We need 2,000,000 plungers a year for the short-circuit trip of a household breaker. The plunger slides upright in a plastic tube whose bore widens from 4.42 mm at the fixed core's face to 4.62 mm at the case wall, 11.1 mm below that face. It rests on this wall and must rise at least 2.5 mm, until it meets the core, a ring of 4.2 mm outside and 2.2 mm inside. The magnetic circuit returns through a yoke limb that surrounds the tube from 8.0 to 8.8 mm below the core's face. On the plunger's top sits a plastic striking rod with a head 2.0 mm across and 0.6 mm high, held down only by the return spring, which is 2.0 mm outside and presses with 1 N. The estimated pull is 0.7 N at 80 A, where it must stay down, and 2.8 N at 160 A, where it must trip.

The pull at 160 A is only 2.8 N, so no iron should be wasted. I make the plunger 4.2 mm in diameter, equal to the core, which leaves 0.11 mm a side at the tightest point of its travel.

Its length is 8.55 mm. From the wall that leaves a stroke of just over 2.5 mm. At the top of the stroke its lower end still reaches 0.55 mm into the yoke limb, so the flux keeps its short way across the tube.

The striking rod's head sinks into a recess 2.2 mm wide and 0.6 mm deep, flush with the top. The spring bears on that head and holds it, so the two need no joint. The ring left round the recess matches the core's face, and iron can close on iron. The lower edge has a 0.3 mm chamfer.

Low-carbon steel C10C is magnetically soft and can be cold headed with the recess in one piece. Zinc plating keeps rust from jamming it.

The model, in build123d:

```python
"""Plunger, drawn with z up from the middle of its top, which at rest is 2.55 mm below the core's face."""

from build123d import *

PLAY = 0.1
PLUNGER_D = 4.2
PLUNGER_LENGTH = 8.55
STRIKER_HEAD = (2, 0.6)


def figure(*points, radius=0):
    """A polygon; a third number, or radius, rounds a corner."""
    with BuildSketch() as sketch:
        Polygon(*[point[:2] for point in points])
        for x, y, *own in points:
            if rounding := own[0] if own else radius:
                fillet(sketch.vertices().sort_by_distance((x, y, 0))[0], rounding)
    return sketch.sketch


def turning(*profile):
    """A round piece from its half section (r, z)."""
    with BuildPart() as part:
        with BuildSketch(Plane.XZ):
            add(figure(*profile))
        revolve(axis=Axis.Z)
    return part.part


PLUNGER = [(0, -PLUNGER_LENGTH), (PLUNGER_D / 2 - 0.3, -PLUNGER_LENGTH), (PLUNGER_D / 2, 0.3 - PLUNGER_LENGTH), (PLUNGER_D / 2, 0),
           (STRIKER_HEAD[0] / 2 + PLAY, 0), (STRIKER_HEAD[0] / 2 + PLAY, -STRIKER_HEAD[1]), (0, -STRIKER_HEAD[1])]

result = turning(*PLUNGER)
```
